A tall carriage rolls along two steel beams and would tip when somebody leans on it. One piece at each beam must hold it down; 40 a year.
1. It fixes to the upright back face of a steel block on the carriage, 48 mm wide and 12 mm high, with two M4 threads 20 mm apart, 6 mm below the block's top.
2. The beam is 25 mm wide. Its near side is 4.5 mm in front of that back face, and its underside 47 mm below the block's top.
3. In normal running it must not touch the beam, but the carriage may rise by no more than 1 mm.
4. A lean can put 115 N on one piece.
5. It must come off with a hex key, so that the carriage can be lifted out.

A hook bent from one strip does this: an upright against the block and a toe under the beam. Laser-cut 2 mm steel needs only one bend and no tooling.

The toe lies 0.5 mm below the beam. That is enough to stay free as the carriage rolls, and half of the rise allowed. It is 18 mm long over the bend and reaches 11.5 mm under the beam, so it can't slip off.

At worst the 115 N acts on the toe's tip, 17 mm from the middle of the upright. The weakest section is across the two screw holes, where 27 of the 36 mm of width remain: 115 x 17 / (27 x 2² / 6) = 109 MPa, against 235 for S235.

The upright is 49 mm high and ends 0.5 mm below the block's top. Its upper corners are chamfered by 2 mm, since hands come near them.

The part in CadQuery (millimetres):

```python
"""Keeper. Hangs behind a cross beam with its toe under it, so that the carriage can neither tip nor lift.

y points up from the toe's underside, which hangs 49.5 below the block's top; z points forward from the upright's back, toward block and beam.
"""

import cadquery as cq

SIDES = (-1, 1)
CLEAR = {2: 2.4, 3: 3.4, 4: 4.5, 5: 5.5, 8: 9, 10: 10.5}
SHEET_T, BEND_R = 2, 2
FOOT_H = 9
BOARD_T = 18
BOARD_TOP = FOOT_H + BOARD_T
RAIL_H = 50
RAIL_TOP = BOARD_TOP + RAIL_H
BEAM_WALL = 4
BEAM_Z = RAIL_TOP + 3
ROLLER_D = 52
AXLE_Z = BEAM_Z + BEAM_WALL + ROLLER_D / 2
BAR_HIGH = 17
FRAME_TOP = AXLE_Z + BAR_HIGH
COLUMN_FOOT_T = 12
KEEPER_W, KEEPER_H, KEEPER_TOE, KEEPER_GAP, KEEPER_SCREW_U = 36, 49, 18, 0.5, 10  # hooks under the cross beams
KEEPER_Z = BEAM_Z - KEEPER_GAP - SHEET_T

KEEPER_SCREWS = [(s * KEEPER_SCREW_U, FRAME_TOP - COLUMN_FOOT_T / 2 - KEEPER_Z) for s in SIDES]

out = BEND_R + SHEET_T

keeper = (
    cq.Workplane("YZ")
    .moveTo(KEEPER_H, 0)
    .lineTo(out, 0)
    .tangentArcPoint((0, out), relative=False)
    .lineTo(0, KEEPER_TOE)
    .lineTo(SHEET_T, KEEPER_TOE)
    .lineTo(SHEET_T, out)
    .tangentArcPoint((out, SHEET_T), relative=False)
    .lineTo(KEEPER_H, SHEET_T)
    .close()
    .extrude(KEEPER_W / 2, both=True)
    .edges("|Z").edges(">Y")
    .chamfer(2)
)

screw_holes = cq.Workplane("XY").pushPoints(KEEPER_SCREWS).circle(CLEAR[4] / 2).extrude(SHEET_T)

result = keeper.cut(screw_holes)
```
